- Closes the cable box of a welding robot and holds its two main connectors.
- Datum: centre of the box's opening, which is 172 wide and 104 high.
- Box face: 150 high, 220 wide at its foot and 212 at its top. M5 threads at (±97, 62), (±97, 0) and (±97, −62).
- Each connector socket needs an opening of 82 × 35 mm and four M4 screws at 103 × 32 mm. Its flange is 113 × 43 mm and sits on the plate's outer face; its body reaches 10 mm behind the flange.
- The screws go in from outside; nobody can reach a nut behind.
- Plugs are pushed in and latched by hand. Their cables hang free.
- Splashes and grinding dust, IP54.
- Yearly need: 400.

Nuts can't be held behind the plate, so the plate itself must take the M4 threads. That sets the thickness: 4 mm of steel gives nearly six turns at 0.7 mm pitch. S235 is laser-cut, tapped, tumbled and powder coated with the threads masked.

The outline is 212 × 142 mm. It overlaps the opening by 20 mm at the sides and 19 mm above and below, which leaves a broad land for sealing compound. Six 5.5 mm holes match the box.

The two connectors sit one above the other, 56 mm apart. Their 43 mm flanges then have 13 mm between them. Both openings and all eight M4 threads fall inside the box's mouth, so nothing behind the plate touches the casting.

CAD program (FreeCAD, mm):

```python
"""Connector plate."""

import FreeCAD as App
import Part
from FreeCAD import Vector

CLEAR = {3: 3.4, 4: 4.5, 5: 5.5, 6: 6.6, 8: 9, 10: 11, 12: 13.5, 16: 18}
BOX_H = 150
PANEL_T, PANEL_SIZE, PLUG_Z, PLUG_CUTOUT, PLUG_HOLES = 4, (212, 142), (104, 48), (82, 35), (103, 32)


def corners(centre, u, v):
    return [centre + Vector(a * u / 2, b * v / 2, 0) for a, b in ((1, 1), (-1, 1), (-1, -1), (1, -1))]


def oblong(centre, width, height, radius):
    """A block of the panel's thickness with rounded upright edges."""
    block = Part.makeBox(width, height, PANEL_T, centre - Vector(width / 2, height / 2, 0))
    upright = [e for e in block.Edges if e.BoundBox.ZLength > PANEL_T / 2]
    return block.makeFillet(radius, upright)


PANEL_SCREWS = corners(Vector(0, 0, 0), 194, 124) + [Vector(97, 0, 0), Vector(-97, 0, 0)]
PLUGS = [Vector(0, z - BOX_H / 2, 0) for z in PLUG_Z]

panel = oblong(Vector(0, 0, 0), *PANEL_SIZE, radius=6)

cuts = [Part.makeCylinder(CLEAR[5] / 2, PANEL_T, p) for p in PANEL_SCREWS]
for at in PLUGS:  # cut-out for a heavy-duty connector of size 16B
    cuts.append(oblong(at, *PLUG_CUTOUT, radius=2))
    cuts += [Part.makeCylinder(4 / 2, PANEL_T, p) for p in corners(at, *PLUG_HOLES)]

result = panel.cut(cuts)
Part.show(result)
```
